At the rear of a storage unit, the space left of the power supplies is empty. One part guides the left supply and closes that space to the rear.

Datum, in mm: x from the unit's middle, y back from the rack's face, z from the underside.
- Floor at z 1.5 and shelf at z 42.3; joints to both at x −83.9, y 675 and 805.
- Chassis side at x −222.3; joint at y 828.9, z 19.
- Rear post: front face at y 839.4, from x −212 outward.
- Floor slots 5.6 wide at x −96 and −198, open to the rear from y 837.9.
- The supply, 73.5 wide and 40 high, slides along y with its left face at x −74.5.
- Its latch barb springs 1.5 to the left at y 821.9 to 828.7, z 12.5 to 22.5, and must hold against a pull of 50 N.
- 1,500 a year.

Wall and rear panel can be one sheet, because they meet at the bay's rear corner. I use 1.2 mm galvanised steel, turret punched and bent.

The wall is a channel with 14 mm flanges, riveted to the floor below and the shelf above, so it also props the shelf. Its face stands at x −74.9, which gives the supply 0.4 mm of play.

A 9 x 12 mm window takes the latch. Its rear edge lies 0.7 mm behind the barb, so the barb always drops in. The barb is 10 mm wide and enters the sheet by 1.1 mm, so at 50 N the edge sees about 4.5 MPa.

The rear panel runs outward to the chassis side, where a flange takes one rivet, and its end lies against the inside of the post. Two 5 mm tabs on its lower edge stand in the floor's slots and keep that edge from being pushed in.

The part in CadQuery (millimetres):

```python
"""Left bay wall. The blank panel beside the supplies, and the wall of their bay."""

import cadquery as cq

T_CASE = 1.5
T = 1.2
HOLE = 3.2
W = 447.6
D = 840.9
IN = W / 2 - T_CASE
BACK = D - T_CASE
POST_X = 212
FLOOR_TABS, FLOOR_TAB_W = (96, 198), 5
BAY_Y = 658
SHELF_Z = 42.3
PSU_W = 73.5
PSU_PLAY = 0.4
PSU_X = T / 2 + PSU_PLAY + PSU_W / 2
PSU_CATCH_Y, PSU_CATCH_Z = D - 12, 16
BAY_WALL_X = PSU_X + PSU_W / 2 + PSU_PLAY
BAY_RIVETS = [(BAY_WALL_X + 9, y) for y in (675, 805)]


def block(x, y, z):
    """A box between two values on each axis."""
    size = [b - a for a, b in (x, y, z)]
    return cq.Workplane("XY").box(*size, centered=False).translate((x[0], y[0], z[0]))


x, tip = BAY_WALL_X, BAY_WALL_X + 14

length = (BAY_Y, BACK - 4)
wall = (
    block((x, tip), length, (T_CASE, SHELF_Z))
    .edges("|Y and <X").fillet(2 * T)
    .cut(block((x + T, tip), length, (T_CASE + T, SHELF_Z - T)).edges("|Y and <X").fillet(T))
)

height = (T_CASE + 3.2, SHELF_Z - 3.2)
panel = (
    block((x, IN), (D - 18, BACK), height)
    .edges("|Z and >Y").fillet(2 * T)
    .cut(block((x + T, IN - T), (D - 18, BACK - T), height).edges("|Z and >Y").fillet(T))
    .cut(block((x, x + T), (D - 18, BACK - 9), height))
    .union(block((x + 15, POST_X), (BACK - T, BACK), (T_CASE + 0.2, SHELF_Z - 0.2)))
)

tabs = (
    cq.Workplane("XZ", origin=(0, BACK, 0))
    .pushPoints([(tab, 2.2) for tab in FLOOR_TABS])
    .rect(FLOOR_TAB_W, 4)
    .extrude(T)
)

# The window that a supply's latch springs into.
supply_catch = (
    cq.Workplane("YZ", origin=(x, PSU_CATCH_Y - 4, PSU_CATCH_Z + T_CASE))
    .rect(9, 12)
    .extrude(T)
)

bay_holes = cq.Workplane("XY").pushPoints(BAY_RIVETS).circle(HOLE / 2).extrude(SHELF_Z + T)
wall_hole = cq.Workplane("YZ", origin=(IN - 2 * T, D - 12, 19)).circle(HOLE / 2).extrude(3 * T)

result = (
    wall.union(panel)
    .union(tabs)
    .cut(supply_catch)
    .cut(bay_holes)
    .cut(wall_hole)
    .mirror("YZ")
)
```
